On a vacuum gripper tool a horizontal tube carries three arms. It has to be fixed to the tool's upright post, crossing in front of it.

- Datum: the horizontal tube's axis, level with the middle of this part. The tube is 35 mm in diameter; the post is 65 mm, with its axis 56 mm behind.
- A cap closes round the tube from the front with four M6 screws, 73 mm either side of the post's centre line and 23 mm above and below the tube's axis.
- A strap closes round the post from behind with four M6 screws, 41 mm either side and 18 mm above and below.
- Both sets of screws reach 9.5 mm into this part. Both joints keep a 1 mm gap, so that the screws squeeze the tubes.
- Load: 320 N down and 120 N m tipping the horizontal tube, and 60 N m about the post.
- 100 a year.

Two half bores cross at right angles, which no single extruded section gives, and 100 a year pays for no casting mould. So it is milled from 6061 bar.

The tubes' surfaces are only 56 - 17.5 - 32.5 = 6 mm apart. I relieve the tube's seat over the middle 110 mm, 1 mm clear of the tube, which leaves a 5 mm web in front of the post. The tube is then gripped only on a 30 mm land at each end, right at the screws. With the lands 140 mm apart between centres, 120 N m becomes a couple of about 860 N.

The part is 170 mm long and 60 mm high. Its wings are 21 mm thick and tapped right through for the cap. Only the middle 96 mm is the full 55 mm deep, where it holds the post. The strap's holes have 15 mm of thread for screws that reach 9.5, and stand 5.5 mm clear of the post's bore.

The part in CadQuery (millimetres):

```python
"""Centre bracket. The upper tube lies along x at z = 0, the post along y above it."""

import math
import cadquery as cq

M6_D, M6_DRILL = 6, 5
RAIL_D = 35
RAIL_Y = -56
POST_D = 65
GAP = 1
STRAP_WIDTH, STRAP_PITCH_X, STRAP_PITCH_Y = 96, 36, 82
BRACKET_LENGTH = 170
BRACKET_HEIGHT = 60
BRACKET_WING = 21
BRACKET_PITCH_X = 146
BRACKET_PITCH_Z = 46
BRACKET_TAPPED = 15
BRACKET_DRILLED = 20
RECESS_LENGTH, RECESS_WIDTH, RECESS_RADIUS, RECESS_FLOOR = 110, 50, 9, RAIL_D / 2 + 1  # the halves grip at their screws only


def drill_point(d):
    return d / 2 / math.tan(math.radians(59))


def blind_hole(d, depth):
    """A drilled hole, with its point, down from the origin."""
    return (
        cq.Workplane("XZ")
        .polyline([(0, 0), (d / 2, 0), (d / 2, -depth), (0, -depth - drill_point(d))])
        .close()
        .revolve(360, (0, 0, 0), (0, 1, 0))
    )


BRACKET_DEPTH = -RAIL_Y - GAP / 2


def rail_seat():
    recess = (
        cq.Workplane("XY")
        .rect(RECESS_LENGTH, RECESS_WIDTH)
        .extrude(RECESS_FLOOR)
        .edges("|Z")
        .fillet(RECESS_RADIUS)
    )
    rail = cq.Workplane("YZ").circle(RAIL_D / 2).extrude(BRACKET_LENGTH / 2, both=True)
    return recess.union(rail)


wings = cq.Workplane("XY", origin=(0, 0, GAP / 2)).box(
    BRACKET_LENGTH, BRACKET_HEIGHT, BRACKET_WING, centered=(True, True, False)
)
block = cq.Workplane("XY", origin=(0, 0, GAP / 2)).box(
    STRAP_WIDTH, BRACKET_HEIGHT, BRACKET_DEPTH - GAP / 2, centered=(True, True, False)
)
post = (
    cq.Workplane("XZ", origin=(0, 0, -RAIL_Y))
    .circle(POST_D / 2)
    .extrude(BRACKET_HEIGHT / 2, both=True)
)
bracket_screws = (
    cq.Workplane("XY")
    .rarray(BRACKET_PITCH_X, BRACKET_PITCH_Z, 2, 2)
    .circle(M6_D / 2)
    .extrude(BRACKET_DEPTH)
)
tapped = (
    cq.Workplane("XY", origin=(0, 0, BRACKET_DEPTH))
    .rarray(STRAP_PITCH_Y, STRAP_PITCH_X, 2, 2)
    .circle(M6_D / 2)
    .extrude(-BRACKET_TAPPED)
)

part = wings.union(block).cut(rail_seat()).cut(post).cut(bracket_screws).cut(tapped)
for x in (-1, 1):
    for y in (-1, 1):
        part = part.cut(
            blind_hole(M6_DRILL, BRACKET_DRILLED).translate(
                (x * STRAP_PITCH_Y / 2, y * STRAP_PITCH_X / 2, BRACKET_DEPTH)
            )
        )

result = part
```
